This is the foot of a floor-mounted cutting robot. It carries a slewing turret and houses the cables that roll as the turret turns ±170°. Heights are from the floor, radii from the slewing axis.

- Floor: M16 anchors on a 317 mm square; four 12 mm pins on 242 × 352 mm, the longer way toward the connector box.
- Slewing reducer: output face at 226; 130 mm spigot, nine M10 screws from below on a 100 mm circle, 8 mm dowel, central grease drain, inside a 46 × 2 mm O-ring, that must be reachable from the side.
- The turret's rim turns at 234.
- Energy chain: 66 wide, at radius 136, hanging from a boss at 216. Its fixed end is screwed to the base at height 14, 40° round from the connector box, with two M5 screws 28 apart along the radius.
- Stop pin: 28 wide, 22 thick, from height 140 to 227, inner face at radius 186.5 at the top and, as it leans by 1.5°, at 188.8 at the foot. A lug hits it from 215 up with 40 kN sideways; it must be free to bend 40°.
- Connector box: upright face at 205, M5 screws at heights 66 and 118, 124 apart, and an M5 earth screw at 92 between two of them. A hand must reach the chain behind it.
- Zero gauge: a 4 mm pin enters the drum's side at height 222, a quarter turn from the connector box and 28 off the axis.
- Tilting moment 1,500 N m.
- 200 a year.

The reducer needs a stiff seat in the middle, and the chain needs a clear ring round it. That gives a drum with a hollow pedestal inside, which a cored sand casting makes in one piece. Ductile iron suits the blow at the stop.

The drum wall is about 8 mm. The pedestal ends in a 22 mm plate, with its screws reached from underneath. Near its top it is about 149 mm outside and 127 inside, so 1,500 N m gives roughly 10 MPa.

The foot is 20 thick and relieved by 3 mm in a cross, so it stands on four pads. Four M10 jacking threads level it. Tilting loads a pair of anchors with 1,500 / 0.317 = 4.7 kN. The blow at the stop twists the foot with 40 × 0.197 = 7.9 kN m. The anchors have 2 mm of play in their 18 mm holes, so the four 12 mm pins take this first: 7.9 / (4 × 0.214) = 9.2 kN of shear on each, and the pins and their holes in the floor must be chosen for that.

The stop pin stands in a pocket in a solid block. Above height 176 the pocket flares at 40°, so the pin bends there. A 96 × 94 window behind the connector box admits a hand, and a tapped hole in the drum's side takes the drain fitting.

The model, in CadQuery:

```python
"""Base. J1 is the slewing axis, and the J1 loop is its energy chain."""

import math
import cadquery as cq

PITCH = {3: 0.5, 4: 0.7, 5: 0.8, 6: 1, 8: 1.25, 10: 1.5, 12: 1.75, 16: 1.5, 20: 1.5}
CLEARANCE = {3: 3.4, 4: 4.5, 5: 5.5, 6: 6.6, 8: 9, 10: 11}
HEAD = {3: 5.5, 4: 7, 5: 8.5, 6: 10, 8: 13, 10: 16}
STOCK = 2  # on the machined faces of castings
LEAD = 0.6
EDGE_BREAK = 0.5
HUB_DOWEL = 9  # length of shank


def ring(pcd, angles):
    """Places on a bolt circle at the given angles."""
    return [(pcd / 2 * math.cos(math.radians(a)), pcd / 2 * math.sin(math.radians(a))) for a in angles]


def corners(u, v):
    return [(u, v), (-u, v), (-u, -v), (u, -v)]


# output side of the J1 cycloidal reducer
OUTPUT_D, OUTPUT_PCD, OUTPUT_SCREW, OUTPUT_DOWEL = 130, 100, 10, 8
OUTPUT_ANGLES = (-22, 0, 22, 98, 120, 142, 218, 240, 262)
OUTPUT_PLATE = 22  # the metal under the screw heads
DOWEL_ANGLE = 60
SPIGOT = 3
O_RING, O_CORD, O_GROOVE = 46, 2, (3, 1.6)
J1_HEIGHT = 226

FOOT_CORNER, FOOT_WAIST, FOOT_R, FOOT_H = 212, 191, 58, 20
RELIEF_W, RELIEF_H = 170, 3
DRUM_TOP, DRAFT = 232, 1.5
DRUM = [(0, FOOT_H - 1), (189, FOOT_H - 1), (186.5, 22), (185.3, 26), (181.5, DRUM_TOP), (0, DRUM_TOP)]
LOOP_ROOM = [(97, 14), (171, 14), (175.5, 16), (177.5, 21), (174, DRUM_TOP + 1), (74, DRUM_TOP + 1), (74, 208), (90, 23), (92, 17)]
PEDESTAL_ROOM = [(0, -1), (81, -1), (64, 196), (63, 200), (60.5, 202), (0, 202)]
NECK_W, NECK_H, NECK_FACE = 146, 135, 205
STOP_BLOCK_W, STOP_BLOCK_TOP = 96, 210
J1_STOP = dict(width=28, seat=186.5, foot=140, root=176, top=227, corner=6, flare=40, play=1)
J1_STOP_TAP_D, J1_STOP_TAP_DEPTH, J1_STOP_TAP_Z = 6, 14, 157
WINDOW, WINDOW_Z = (96, 94, 10), 74  # with the box off, a hand reaches the J1 loop through it
LOOP_R = 136
CHAIN_FIXED = 50
CHAIN_SPOTS = [-14, 14]
DRAIN_R, DRAIN_ANGLE, DRAIN_Z, DRAIN_HOSE = 185.3, 122, 46, 8
ANCHOR_AT, JACK_AT, JACK_BOSS = 158.5, (174, 124), (28, 28)
ANCHOR_D, ANCHOR_SINK = 18, 34  # M16 anchors with ISO 7089 washers
BOX_SPOTS = [(x, z) for x in (-62, 62) for z in (66, 118)]
EARTH_SPOT = (-62, 92)
BASE_ZERO = (-179.5, -28, 222)  # for the zero gauge's pin


def spin(points, plane="XZ", origin=(0, 0, 0)):
    """Revolves an outline of (radius, height) about the workplane's y axis."""
    return cq.Workplane(plane, origin=origin).polyline(points).close().revolve(360, (0, 0, 0), (0, 1, 0))


def oblong(w, h, r):
    return cq.Sketch().rect(w, h).vertices().fillet(r)


def rods(d, start, end, spots):
    """Upright cylinders between two heights."""
    return cq.Workplane("XY", origin=(0, 0, start)).pushPoints(spots).circle(d / 2).extrude(end - start)


def stop_pocket():
    """The pocket that the J1 stop pin stands in, with the pin's tapped hole."""
    s = J1_STOP
    half, play = s["width"] / 2, s["play"]
    flare = (s["top"] - s["root"]) * math.tan(math.radians(s["flare"]))
    side = [(half + play, s["foot"] - play), (half + 2 * play, s["root"]), (half + 2 * play + flare, s["top"])]
    pocket = (
        cq.Workplane("XZ", origin=(0, s["seat"], 0))
        .polyline(side + [(-x, z) for x, z in side[::-1]])
        .close()
        .extrude(-(NECK_FACE - s["seat"]))
        .edges("|Y")
        .edges("<Z")
        .fillet(s["corner"])
    )
    tap = (
        cq.Workplane("XZ", origin=(0, s["seat"] + 1, J1_STOP_TAP_Z))
        .circle(J1_STOP_TAP_D / 2)
        .extrude(J1_STOP_TAP_DEPTH + 1.01)
    )
    # it follows the drum's draft
    return pocket.union(tap).rotate((0, s["seat"], s["top"]), (1, s["seat"], s["top"]), DRAFT)


# Cast skin: foot, drum, jack bosses, neck and stop block
c, w = FOOT_CORNER, FOOT_WAIST
foot = (
    cq.Sketch()
    .arc((c, -c), (w, 0), (c, c))
    .arc((c, c), (0, w), (-c, c))
    .arc((-c, c), (-w, 0), (-c, -c))
    .arc((-c, -c), (0, -w), (c, -c))
    .assemble()
    .vertices()
    .fillet(FOOT_R)
)
boss_h = JACK_BOSS[1] - FOOT_H + 1
bosses = (
    cq.Workplane("XY", origin=(0, 0, FOOT_H - 1))
    .pushPoints(corners(*JACK_AT))
    .circle(JACK_BOSS[0] / 2 - 1 + boss_h * math.tan(math.radians(5)))
    .extrude(boss_h, taper=5)
)
neck = (
    cq.Workplane("XY", origin=(0, NECK_FACE - 30, 0))
    .placeSketch(oblong(NECK_W + 6, 2 * 34, 3))
    .extrude(NECK_H, taper=1.2)
)
stop_block = (
    cq.Workplane("XY", origin=(0, NECK_FACE - 20.2, NECK_H - 1))
    .placeSketch(oblong(STOP_BLOCK_W + 3, 40, 5))
    .extrude(STOP_BLOCK_TOP - NECK_H + 1, taper=1.2)
)
base = (
    cq.Workplane("XY")
    .placeSketch(foot)
    .extrude(FOOT_H, taper=DRAFT)
    .union(spin(DRUM))
    .union(bosses)
    .union(neck)
    .union(stop_block)
    .cut(stop_pocket())
)

# Room for the J1 loop, its way out through the neck, and the neck's face
passage = (
    cq.Workplane("ZX", origin=(0, 150, (NECK_H + 10) / 2))
    .placeSketch(oblong(NECK_H - 30, 104, 10))
    .extrude(NECK_FACE - 160, taper=2)
)
window = (
    cq.Workplane("ZX", origin=(0, NECK_FACE, WINDOW_Z))
    .placeSketch(oblong(WINDOW[1], WINDOW[0], WINDOW[2]))
    .extrude(14, both=True)
)
neck_stock = cq.Workplane("XY").box(180, 30, DRUM_TOP + 3, centered=(True, False, False)).translate((0, NECK_FACE, -3))
room = spin(LOOP_ROOM).union(passage).union(window).union(neck_stock)
base = (
    base.cut(room)
    .cut(spin(PEDESTAL_ROOM))
    .cut(rods(160, J1_HEIGHT + SPIGOT, DRUM_TOP + 1, [(0, 0)]))
)

# Relief under the foot, which leaves four pads
base = (
    base.cut(cq.Workplane("XY").box(RELIEF_W, 500, 2 * RELIEF_H))
    .cut(cq.Workplane("XY").box(500, RELIEF_W, 2 * RELIEF_H))
    .faces("<Z")
    .edges()
    .chamfer(EDGE_BREAK)
)
# The edges where the relief runs out between the pads, and the pedestal's mouth
base = (
    base.edges()
    .filter(lambda e: abs(e.Center().z - RELIEF_H) < 0.01 and min(abs(e.Center().x), abs(e.Center().y)) < 1)
    .chamfer(EDGE_BREAK)
)

# Seat of the J1 reducer's output
under = J1_HEIGHT - OUTPUT_PLATE
mouth, r = J1_HEIGHT + SPIGOT, OUTPUT_D / 2
base = (
    base.cut(rods(OUTPUT_PCD + HEAD[OUTPUT_SCREW] + 4, under - STOCK - 0.5, under, [(0, 0)]))
    .cut(spin([(0, J1_HEIGHT), (r, J1_HEIGHT), (r, mouth - LEAD), (r + LEAD, mouth), (r + LEAD, mouth + 1), (0, mouth + 1)]))
    .cut(rods(CLEARANCE[OUTPUT_SCREW], under - 1, J1_HEIGHT + 1, ring(OUTPUT_PCD, OUTPUT_ANGLES)))
    .cut(rods(8, under - 1, J1_HEIGHT + 1, [(0, 0)]))
)
r = OUTPUT_DOWEL / 2
dowel_hole = [
    (0, 1), (r, 1), (r, -HUB_DOWEL), (r - 0.1, -HUB_DOWEL),
    (r - 0.1, -HUB_DOWEL - 1), (0, -HUB_DOWEL - 1 - 0.36 * (r - 0.1)),
]
base = base.cut(spin(dowel_hole, origin=(*ring(OUTPUT_PCD, [DOWEL_ANGLE])[0], J1_HEIGHT)))

# Holes in the foot
r, sink, seat = ANCHOR_D / 2, ANCHOR_SINK / 2, FOOT_H - 1.5
anchor_hole = [
    (0, -1), (r, -1), (r, seat), (sink, seat), (sink, FOOT_H - EDGE_BREAK),
    (sink + 1.5 * EDGE_BREAK, FOOT_H + EDGE_BREAK / 2), (0, FOOT_H + EDGE_BREAK / 2),
]
for x, y in corners(ANCHOR_AT, ANCHOR_AT):
    base = base.cut(spin(anchor_hole, origin=(x, y, 0)))
chain_spots = [ring(2 * (LOOP_R + u), [CHAIN_FIXED])[0] for u in CHAIN_SPOTS]
base = (
    base.cut(rods(12, -1, FOOT_H + 1, corners(121, 176)))
    .cut(rods(10, -1, JACK_BOSS[1] + 1, corners(*JACK_AT)))
    .cut(rods(5, -1, LOOP_ROOM[0][1] + 1, chain_spots))
)

# Tapped holes for the box and the earth; they are drilled deeper than their thread
r, depth = 5 / 2, 10
core, floor = r - PITCH[5] / 2, depth + 2 * PITCH[5]
box_hole = [(0, 1), (r, 1), (r, -depth), (core, -depth), (core, -floor), (0, -floor - 0.36 * core)]
for x, z in BOX_SPOTS + [EARTH_SPOT]:
    base = base.cut(spin(box_hole, "XY", (x, NECK_FACE, z)))

# Drain through the drum's wall, and its hose through the pedestal's
drain = cq.Workplane("YZ", origin=(DRAIN_R - 10.01, 0, DRAIN_Z)).circle(16 / 2).extrude(11.01)
hose = cq.Workplane("YZ", origin=(DRAIN_R - 96 - 14.01, 0, DRAIN_Z)).circle((DRAIN_HOSE + 2) / 2).extrude(15.01)
for tool in (drain, hose):
    base = base.cut(tool.rotate((0, 0, 0), (0, 0, 1), DRAIN_ANGLE))

# Reamed to the point
base = base.cut(spin([(0, -1), (2, -1), (2, 4), (1.9, 4), (0, 4 + 0.6 * 1.9)], "ZX", BASE_ZERO))

# Mouths of the holes in the sole
base = base.faces("<Z").edges("%CIRCLE").filter(lambda e: e.radius() < 10).chamfer(EDGE_BREAK)

# O-ring groove
middle = O_RING + O_CORD
groove = (
    cq.Workplane("XY", origin=(0, 0, J1_HEIGHT - O_GROOVE[1]))
    .circle((middle + O_GROOVE[0]) / 2)
    .circle((middle - O_GROOVE[0]) / 2)
    .extrude(O_GROOVE[1] + 0.5)
)
result = base.cut(groove)
```
